The terminal box of a heater for gas-hazard areas is a folded channel, open at both ends. This part closes the lower end, where the supply cable and a thermostat enter.

Datum: x from the middle of the box, y from the outer face of its floor.

- Channel: 2 mm stainless 316; inside faces at x = ±45 and y = 2, inside corner radius 2 mm
- Rim across the front: rear face at y = 68
- Thermostat: M20 thread at x = -24, y = 26; sealing ring 28 mm outside, washer 30 mm
- Supply gland: M25 thread at x = 24, y = 26; sealing ring 34 mm, washer 36 mm
- Both threads leave 4.5 mm for this part between ring and washer
- Pull on the supply gland: 280 N, straight out
- IP66, permanently closed joint to the channel and rim
- Earth path to both entries 0.1 ohm at most
- Salt air
- 1,000 boxes a year, one each

A flat plate is enough, because both entries clamp on flat faces. It is laser-cut from 2 mm 316 stainless, the same metal and thickness as the channel, and welded in all round, so this joint needs no gasket.

The cable's pull sets the thickness. Taken as a beam over the 66 mm from floor to rim, the bending moment is 280 x 24 x 42/66 = 4,280 N·mm. Between the holes and edges 44.4 mm of width remains, with 44.4 x 2²/6 = 29.6 mm³, so the stress is 145 MPa. Sheet of 1.5 mm would see 257 MPa, which could bend it for good. The welded side edges, which this leaves out, help further.

The outline is 90 x 66 mm, with 2 mm radii on the two corners that lie in the channel's bends. The holes are 20.3 and 25.3 mm: the threads pass freely, and the sealing rings still land on flat metal all round.

CAD program (build123d, mm):

```python
"""Box bottom."""

from build123d import *

BOX_W = 94
BOX_D = 68
BOX_T = 2
ENTRY_X, ENTRY_Y, ENTRY_PLAY = 24, 26, 0.3
M20 = 20
M25 = 25
entries = [(-ENTRY_X, M20), (ENTRY_X, M25)]

with BuildPart() as end:
    with BuildSketch() as outline:
        with Locations((0, BOX_T)):
            Rectangle(BOX_W - 2 * BOX_T, BOX_D - BOX_T, align=(Align.CENTER, Align.MIN))
        fillet(outline.vertices().group_by(Axis.Y)[0], BOX_T)
        for x, d in entries:
            with Locations((x, ENTRY_Y)):
                Circle((d + ENTRY_PLAY) / 2, mode=Mode.SUBTRACT)
    extrude(amount=BOX_T)

result = end.part
```
